- Job: top front cover of a pool cleaning robot. It is also the carrying handle and the edge that the lid's catch grips.
- Datum: x from the centre plane, y rearward from the front axle, z from the floor, in mm.
- Chassis: a roof at z 159 with holes for 4 mm screws from below at (±68, −89), and a deck at z 210 with screw holes at (±100, 27).
- The roof has a hand opening of 124 × 32, centred at y −49.
- Lid catch: a tooth 20 wide pulls up at z 218.3, from y 34 to 36.5.
- Side covers meet it along (134, −86), (149, −54), (155, −8), (156, 36).
- The body's middle line runs through (y, z) −98, 166; −52, 204; 30, 221.
- Two trim plates, 1.2 thick, lie flush on the shoulders.
- Load: 200 N upward on the handle.
- Sun and chlorinated water. 30,000 a year.

The cover lives in the sun, so it is ASA, injection moulded with a 2.8 mm wall.

The handle is a bar left standing between the front skin and a finger well. The well continues the chassis' 124 × 32 mm opening, so a hand closes round the bar. Behind the bar the recess steps down in three terraces. Their walls open by 20 to 24° from square to their sloped floors, and the well's by 8° from upright, so the mould forms them all in its straight pull. The recess's upper edge is rounded by 2.5 mm for the hand.

The fingers curl under the chassis' roof, which forms the bar's underside and takes most of the lift directly. If the cover alone were pulled up, the two front screws close to the bar would take most of the 200 N, up to 100 N each. They enter bosses from below and stay out of sight. The two rear screws sit in sunk wells.

The rear edge ends at y 36. The catch's tooth starts at y 34, so it has 2 mm of hold. Shallow pockets, 1.25 mm deep, take the trim plates with room for glue.

The model, in build123d:

```python
"""Front cover."""

import math
from bisect import bisect
from functools import cache
from itertools import accumulate
from build123d import *

SIDES = (-1, 1)
FAR = 500  # beyond the robot
SEAM = 0.4  # between covers
PILOT_D = 3.1
CLEAR_D, BOSS_D, SEAT = 4.4, 8.4, 3
WELL_D = 9.4
WELL_OUT = 14
HULL = [(-30, 15, 1, 7, 135), (-56, 19, 1, 8, 135), (-77, 34.5, 2, 12, 135), (-97, 66, 3, 15, 130), (-108, 105, 5, 15, 125), (-107, 140, 7, 17, 110),
        (-98, 166, 7, 15, 110), (-80, 186, 6, 11, 115), (-52, 204, 6, 8, 125), (-20, 214, 8, 7, 135), (30, 221, 9, 7, 140), (100, 228, 6, 9, 145),
        (180, 229, 4, 10, 145), (260, 229, 4, 11, 140), (322, 230, 4, 12, 135), (352, 217, 4, 14, 125), (361, 178, 3, 16, 125), (357, 142, 2, 16, 128),
        (351, 107, 1, 15, 130), (344, 78, 1, 14, 130), (326, 44, 1, 13, 132), (299, 22, 1, 11, 135), (272, 16, 1, 9, 135), (240, 16, 1, 9, 135)]
FLANK = 169
WALL = 2.8
FRONT_SEAM = [(112, -114), (134, -86, 90), (149, -54, 120), (155, -8, 150), (156, 36)]
MOUTH = [(144.5, 0), (139, 108, 110), (128, 155.5, 20)]
SHOULDER_PLATE = [(102, -87, 5), (136, -75, 14), (148, -31, 5), (117, -38, 4)]
TERRACES = [([(89, -78, 20), (105, 8, 6)], 198, 13, 22), ([(84, -62, 14), (93, -7, 9)], 191, 13, 24), ([(79, -55, 12), (81, -18, 10)], 172, 11, 20)]
FINGER_WELL = [(62, -65, 12), (62, -33, 12)]  # the hand goes down it and round the bar
PLATE_T = 1.2
HOOD_WALL = 3.5
DECK_Z = 210
CHASSIS_FRONT = 16
ROOF_Z = MOUTH[-1][1] + HOOD_WALL
BAR_SCREWS = [(s * 68, -89) for s in SIDES]
DECK_SCREWS = [(s * 100, 27) for s in SIDES]
KEEPER_Y = 36


def whole(half):
    """An outline from its right half."""
    return [*half, *((-x, *rest) for x, *rest in half[::-1] if x)]


def turns(corners):
    """Each corner with its radius and the directions in and out of it."""
    points = [Vector(c[0], c[1]) for c in corners]
    return [(p, c[2] if len(c) > 2 else 0, (p - points[k - 1]).normalized(), (points[(k + 1) % len(points)] - p).normalized())
            for k, (p, c) in enumerate(zip(points, corners))]


def grown(corners, amount):
    """An outline offset outward."""
    amount *= math.copysign(1, sum(a[0] * b[1] - a[1] * b[0] for a, b in zip(corners, [*corners[1:], corners[0]])))
    out = []
    for p, radius, before, after in turns(corners):
        q = p + (before + after).cross(Vector(0, 0, 1)) * (amount / (1 + before.dot(after)))
        out.append((q.X, q.Y, radius and max(radius + amount * math.copysign(1, before.cross(after).Z), 0.5)))
    return out


def outline(corners):
    """A face from corners (u, v) or (u, v, radius)."""
    ends, edges = [], []
    for p, radius, before, after in turns(corners):
        half = math.radians(before.get_angle(after)) / 2
        ends.append((p - before * radius * math.tan(half), p + after * radius * math.tan(half),
                     p + (after - before).normalized() * radius * (1 / math.cos(half) - 1) if radius * half > 1e-6 else None))
    for (_, last, _), (start, end, middle) in zip([ends[-1], *ends], ends):
        edges.append(Edge.make_line(last, start))
        if middle is not None:
            edges.append(Edge.make_three_point_arc(start, middle, end))
    face = Face(Wire(edges))
    return face if face.normal_at().Z > 0 else -face


def prism(corners, start=-FAR, end=FAR, draft=0.0, plane=Plane.XY):
    """An outline drawn from start to end along the plane's normal; draft narrows it toward the end."""
    first = plane.offset(start) * outline(corners)
    if not draft:
        return Solid.extrude(first, plane.z_dir * (end - start))
    last = plane.offset(end) * outline(grown(corners, -abs(end - start) * math.tan(math.radians(draft))))
    return Solid.make_loft([first.outer_wire(), last.outer_wire()], ruled=True)


def peg(at, d, start, end, draft=1.0, plane=Plane.XY):
    """A round boss or hole, of diameter d at start; draft narrows it toward the end."""
    base = Plane(plane.from_local_coords((at[0], at[1], start)), plane.x_dir, plane.z_dir * math.copysign(1, end - start))
    length = abs(end - start)
    return Solid.make_cone(d / 2, d / 2 - length * math.tan(math.radians(draft)), length, base) if draft else Solid.make_cylinder(d / 2, length, base)


def boss(at, seat, root, plane=Plane.XY):
    return peg(at, BOSS_D, seat, root, -1, plane)


def pilot(at, seat, floor, plane=Plane.XY):
    """The hole for a thread-forming screw."""
    return peg(at, PILOT_D + 0.1, seat, floor, 0.5, plane)


def well(at, seat, top, plane=Plane.XY):
    """The room for a screw's head and shank in a sunk seat."""
    way = math.copysign(SEAT, top - seat)
    return [peg(at, WELL_D, seat + way, top, -1, plane), peg(at, CLEAR_D, seat, seat + way, 0, plane)]


def slope(angle):
    return math.tan(math.radians(angle))


def curve(knots, values):
    """A natural cubic spline through one column of a table."""
    h = [b - a for a, b in zip(knots, knots[1:])]
    rate = [(b - a) / d for a, b, d in zip(values, values[1:], h)]
    bend = [0.0] * len(knots)
    for _ in range(30):
        for i in range(1, len(h)):
            bend[i] = (6 * (rate[i] - rate[i - 1]) - h[i - 1] * bend[i - 1] - h[i] * bend[i + 1]) / (2 * (h[i - 1] + h[i]))

    def value(t):
        i = min(max(bisect(knots, t) - 1, 0), len(h) - 1)
        a, b = knots[i + 1] - t, t - knots[i]
        return (bend[i] * a**3 + bend[i + 1] * b**3) / (6 * h[i]) + (values[i] / h[i] - bend[i] * h[i] / 6) * a + (values[i + 1] / h[i] - bend[i + 1] * h[i] / 6) * b

    return value


REARWARD = Plane.XZ  # sketches (x, z); along its normal, y counts negative
HULL_RUN = [0, *accumulate(math.dist(a[:2], b[:2]) for a, b in zip(HULL, HULL[1:]))]
HULL_CURVES = [curve(HULL_RUN, column) for column in zip(*HULL)]


@cache
def hull(depth=0.0):
    """All that lies deeper than depth inside the body."""

    def point(x, run):
        y, z, crown, shoulder, start = (c(run) for c in HULL_CURVES)
        inset = lambda at: crown * (at / 150) ** 2 + shoulder * max((abs(at) - start) / (FLANK - start), 0) ** 3
        total = inset(x) + depth * math.hypot(1, inset(x + 0.5) - inset(x - 0.5))
        dy, dz = (c(run + 0.5) - c(run - 0.5) for c in HULL_CURVES[:2])
        return x, y + total * dz / math.hypot(dy, dz), z - total * dy / math.hypot(dy, dz)

    sections = []
    for k in range(-17, 18):
        points = [point((FLANK - depth) * k / 17, HULL_RUN[-1] * i / 50) for i in range(51)]
        sections.append(Wire([Edge.make_spline(points, parameters=list(range(51))), Edge.make_line(points[-1], points[0])]))
    return Solid.make_loft(sections)


def mouth(amount=0.0, back=CHASSIS_FRONT):
    """The room of the brushes, grown by amount."""
    return prism(grown(whole(MOUTH), amount), -back, 150, plane=REARWARD)


def recess(depth=0.0):
    """The handle recess, grown by depth."""
    with BuildPart() as part:
        for k, (half, height, tilt, lean) in enumerate(TERRACES):
            floor = Plane((0, 0, height), (1, 0, 0), (0, -slope(tilt), 1))
            corners = grown([(x, y * math.hypot(1, slope(tilt)), r) for x, y, r in whole(half)], depth * slope(45 - lean / 2))
            pocket = prism(corners, -depth, 45 - 3 * k + depth, -lean, floor)
            pocket, above = pocket.fillet(3.5 + depth, pocket.faces().sort_by(Axis(floor.origin, floor.z_dir))[0].edges()), part.part
            add(pocket)
            if k and not depth:
                fillet(new_edges(above, pocket, combined=part.part), 2)
        finger_well, terraces = prism(grown(whole(FINGER_WELL), depth - 4 * slope(8)), ROOF_Z - 4, 192, -8), part.part
        add(finger_well)
        if not depth:
            fillet(new_edges(terraces, finger_well, combined=part.part), 1.5)
    return part.part


def plate_plan(side, amount=0.0):
    return prism(grown([(side * x, y, r) for x, y, r in SHOULDER_PLATE], amount), 160, 230)


def front_solid():
    block, hollow = hull() & prism(whole(FRONT_SEAM), 135, 260), recess()
    with BuildPart() as front:
        add(block)
        add(hollow, mode=Mode.SUBTRACT)
        fillet(new_edges(block, hollow, combined=front.part), 2.5)
    return front.part


with BuildPart() as cover:
    add(front_solid())
    add(hull(WALL) - recess(WALL), mode=Mode.SUBTRACT)
    add(mouth(HOOD_WALL + SEAM, KEEPER_Y + 5), mode=Mode.SUBTRACT)
    add([plate_plan(s, 0.6) - hull(PLATE_T + 0.05) for s in SIDES], mode=Mode.SUBTRACT)
    # Fastenings
    for at in BAR_SCREWS:
        add(boss(at, ROOF_Z, 200) & hull(WALL / 2))
        add(pilot(at, ROOF_Z, ROOF_Z + 10), mode=Mode.SUBTRACT)
    for at in DECK_SCREWS:
        add(peg(at, WELL_OUT, DECK_Z, 240, -1) & hull(WALL / 2))
        add(well(at, DECK_Z, 240), mode=Mode.SUBTRACT)

result = cover.part
```
